A flat link pulls the landing leg of a small aircraft up and down. At each end it swings on a screw, and that screw has to be tight while the link stays free. The piece wanted sits between them.

- Link: aluminium, 3 mm thick, anodised, with a 7.0 mm eye.
- Screw: M4 cap screw, head 7 mm across, into a tapped hole in a flat aluminium lever.
- Pull on the link: 200 N standing, 610 N in a hard landing.
- Motion: part of a turn, a few times per flight, unlubricated, with dust about.
- The link must not come off over the screw's head.
- 4,000 a year.

The screw should clamp something solid, and the link should turn on that. So this is a flanged sleeve, a little longer than the link is thick.

The body is 3.4 mm long for a 3 mm link, which leaves 0.4 mm of end play however hard the screw is tightened. Its 6.94 mm diameter runs in the 7.0 mm eye. The screw's head is only as wide as the eye and would let the link slip off, so a 9 mm flange, 0.8 mm thick, keeps it on. The bore is 4.2 mm, an easy fit on M4.

At 610 N the eye bears with 610 / (6.94 × 3) = 29 MPa, which brass takes at this slow, rare movement. C360 runs dry against anodised aluminium and cuts fast on a bar lathe, in one chucking. A 0.2 mm chamfer leads it into the eye.

CAD program (FreeCAD, mm):

```python
"""Link bush."""

import FreeCAD as App
import Part
from FreeCAD import Vector

LINK_BUSH = [(2.1, 0), (3.27, 0), (3.47, 0.2), (3.47, 3.4), (4.5, 3.4), (4.5, 4.2), (2.1, 4.2)]

profile = [Vector(r, 0, z) for r, z in LINK_BUSH]

face = Part.Face(Part.makePolygon(profile + profile[:1]))
piece = face.revolve(Vector(0, 0, 0), Vector(0, 0, 1), 360)

result = piece
Part.show(result)
```
